A satellite antenna with a built-in compass has to stand clear of a drone's canopy, and this part holds it up. Heights are from the top of the bracket beside the body.

The bracket is 8 mm thick with a 5 mm through hole, and an M3 set screw enters it at mid-thickness. The canopy's ridge is at 120, and the antenna's underside must be at least 30 higher. The antenna weighs 45 g. Under it is a hub, 8 mm deep with a 5 mm bore, and an M3 set screw at half its depth. Both screws point the same way, and the compass must keep its heading to them.

The rotors shake the frame at 40 to 65 Hz in flight, so stay out of that band. Apart from the antenna's lead, nothing else comes within 15 mm of the axis. It meets spray and rinsing water. Quantity: 150 a year.

Stiffness decides this part. With 45 g on top, a 5 mm aluminium rod sways at about 28 Hz, safely under the rotors' 40 to 65 Hz. A 6 mm rod would come to about 40 Hz, at the edge of the band.

I use 5 mm bar in 7075-T6, which is strong for so thin a rod, and turn only its ends. They are 4.95 mm for 8 mm of length, to slip into bracket and hub, and the foot's play leaves room for adhesive. Anodising protects it from the spray.

The antenna's underside comes to 158 mm, 38 above the ridge. Two milled flats, 5 mm long and 0.475 deep, face the two set screws. They lie on the same side of the rod, so the compass can't turn once both screws sit on them. The flats don't rule out a wrong heading, though: a screw can also be tightened on the round, where it stands up to 0.475 mm further out. Turn the rod, and then the antenna, until each screw finds its flat, and do so at the foot before the adhesive sets.

The part in FreeCAD (millimetres):

```python
"""Mast. Its foot is bonded in the bracket; the antenna slips onto its head."""

import FreeCAD as App
import Part
from FreeCAD import Vector

LEAD_IN = 0.5
MAST_D = 5
MAST_H = 158
BRACKET_T = 8
MAST_FLAT, PUCK_HUB = (2, 5), (14, 8)  # set screws on two flats give the compass its heading


def lathe(profile):
    """A turned piece from its half section: (radius, length) corners."""
    points = [Vector(r, 0, z) for r, z in profile]
    section = Part.Face(Part.makePolygon(points + points[:1]))
    return section.revolve(Vector(0, 0, 0), Vector(0, 0, 1), 360)


MAST_END_R, MAST_FLATS = MAST_D / 2 - 0.025, (-BRACKET_T / 2, MAST_H - PUCK_HUB[1] / 2)
MAST_FOOT = [(MAST_END_R - LEAD_IN, -BRACKET_T), (MAST_END_R, LEAD_IN - BRACKET_T), (MAST_END_R, 0), (MAST_D / 2, LEAD_IN)]
MAST_HEAD = [(MAST_END_R - LEAD_IN, MAST_H), (MAST_END_R, MAST_H - LEAD_IN), (MAST_END_R, MAST_H - PUCK_HUB[1]), (MAST_D / 2, MAST_H - PUCK_HUB[1] - LEAD_IN)]

mast = lathe([(0, -BRACKET_T), *MAST_FOOT, *MAST_HEAD[::-1], (0, MAST_H)])
for z in MAST_FLATS:
    corner = Vector(MAST_FLAT[0], -MAST_D / 2, z - MAST_FLAT[1] / 2)
    mast = mast.cut(Part.makeBox(MAST_D, MAST_D, MAST_FLAT[1], corner))

result = mast
Part.show(result)
```
